We need 500 a year of the male half of a prosthetic alignment joint, two to a leg. It lets a clinic tilt the leg 7 degrees each way and then lock it.

Datum: the centre of the receiver's spherical seat, with heights upward. The seat has a 25 mm radius and touches from the edge of the cavity's square out to 32 mm diameter. Four M8 screws press on four faces that overhang by 14 degrees, 7.1 mm from the axis at height 28.5, with 9.4 kN each. They must pull the joint together. The receiver's cavity is 25 mm square and clear up to height 35.

Below, an aluminium block has its face at height 16 and room for a root 24 mm across, 24.4 at the face, and 17 deep. The block is at least 36 mm wide. The faces must stand square to it, and the root must never turn or pull out.

Load in walking: 175 N m of bending with 1,226 N, at every step, in the wet.

The screws would dent soft steel, so this is 420 stainless, hardened to 42 HRC. Root and dome are turned, and the four flanks milled.

The head is 16.5 mm across flats at height 33 and narrows to 11.5 at the dome. That foot is the narrowest place and gets a 2 mm fillet.

The root is a 22 mm spigot, 16 long, ground for a 0.04 mm press. At its 21.4 mm relief, bending makes 175 N m / 962 mm³ = 182 MPa before notch effect, so a 1.5 mm radius leads into the flange.

Pressing leaves no chance to correct the angle. The first 3 mm are therefore a free pilot, and a 3.1 mm keyway finds a pin in the block while the part can still turn. A 6 mm cross hole then takes a pin against pulling out.

The block therefore needs a 22 mm hole, 16.3 deep, with a 1.2 mm chamfer at its mouth; without that the radius would hold the flange 0.6 mm off the face. Its 3 mm key pin lies 3.5 mm below the face and ends 10 mm from the axis. Its 6 mm cross hole runs parallel to that pin, 9.5 mm below the face.

The part in CadQuery (millimetres):

```python
"""Pyramid."""

from math import radians, sqrt, tan
import cadquery as cq

EDGE = 0.5
KEY_L = 4
KEY_SLOT_W = 3.1
DOME_R, DOME_D, PYRAMID_SEAT, PYRAMID_FOOT, PYRAMID_TOP, PYRAMID_W, PYRAMID_LEAN = 25, 36, 16, 23, 33, 16.5, 14

PYRAMID_D = 2 * sqrt(DOME_R**2 - PYRAMID_FOOT**2)
PYRAMID_FOOT_W = PYRAMID_W - 2 * (PYRAMID_TOP - PYRAMID_FOOT) * tan(radians(PYRAMID_LEAN))
PYRAMID_FILLET = 2
STUD_D = 22
STUD_L = 16
STUD_PRESS = 0.04
STUD_PILOT = 3
STUD_RELIEF_D = 21.4
STUD_RELIEF_R = 1.5
STUD_END = PYRAMID_SEAT - STUD_L
STUD_KEY_DROP = 3.5
STUD_KEY_REACH = 10
STUD_PIN_D = 6
STUD_PIN_DROP = 9.5

pyramid = (
    cq.Workplane("XZ")
    .moveTo(0, STUD_END)
    .lineTo(STUD_D / 2 - 0.5, STUD_END)
    .lineTo(STUD_D / 2 - 0.01, STUD_END + EDGE)
    .lineTo(STUD_D / 2 - 0.01, STUD_END + STUD_PILOT)
    .lineTo((STUD_D + STUD_PRESS) / 2, STUD_END + STUD_PILOT + 0.3)
    .lineTo((STUD_D + STUD_PRESS) / 2, PYRAMID_SEAT - STUD_RELIEF_R - 1.2)
    .lineTo(STUD_RELIEF_D / 2, PYRAMID_SEAT - STUD_RELIEF_R)
    .radiusArc((STUD_RELIEF_D / 2 + STUD_RELIEF_R, PYRAMID_SEAT), STUD_RELIEF_R)
    .lineTo(DOME_D / 2, PYRAMID_SEAT)
    .lineTo(DOME_D / 2, sqrt(DOME_R**2 - (DOME_D / 2) ** 2))
    .radiusArc((PYRAMID_D / 2, PYRAMID_FOOT), -DOME_R)
    .lineTo(PYRAMID_D / 2, PYRAMID_TOP - EDGE)
    .lineTo(PYRAMID_D / 2 - 0.5, PYRAMID_TOP)
    .lineTo(0, PYRAMID_TOP)
    .close()
    .revolve(360, (0, 0, 0), (0, 1, 0))
)

# The keyway is open at the stud's end.
key_rise = PYRAMID_SEAT - STUD_KEY_DROP + 0.2 - STUD_END
keyway = (
    cq.Workplane("YZ", origin=(STUD_KEY_REACH - 0.3, 0, STUD_END))
    .slot2D(2 * key_rise + KEY_SLOT_W, KEY_SLOT_W, 90)
    .extrude(KEY_L)
)
pyramid = pyramid.cut(keyway)

pyramid = pyramid.copyWorkplane(
    cq.Workplane("YZ", origin=(STUD_D / 2, 0, PYRAMID_SEAT - STUD_PIN_DROP))
).cskHole(STUD_PIN_D, STUD_PIN_D + 2, 90)

flank = (
    cq.Workplane("XY")
    .box(DOME_R, 2 * DOME_R, DOME_R, centered=(False, True, False))
    .edges("|Y")
    .fillet(PYRAMID_FILLET)
    .rotate((0, 0, 0), (0, 1, 0), PYRAMID_LEAN)
    .translate((PYRAMID_FOOT_W / 2, 0, PYRAMID_FOOT))
)
for angle in (0, 90, 180, 270):
    pyramid = pyramid.cut(flank.rotate((0, 0, 0), (0, 0, 1), angle))

result = pyramid
```
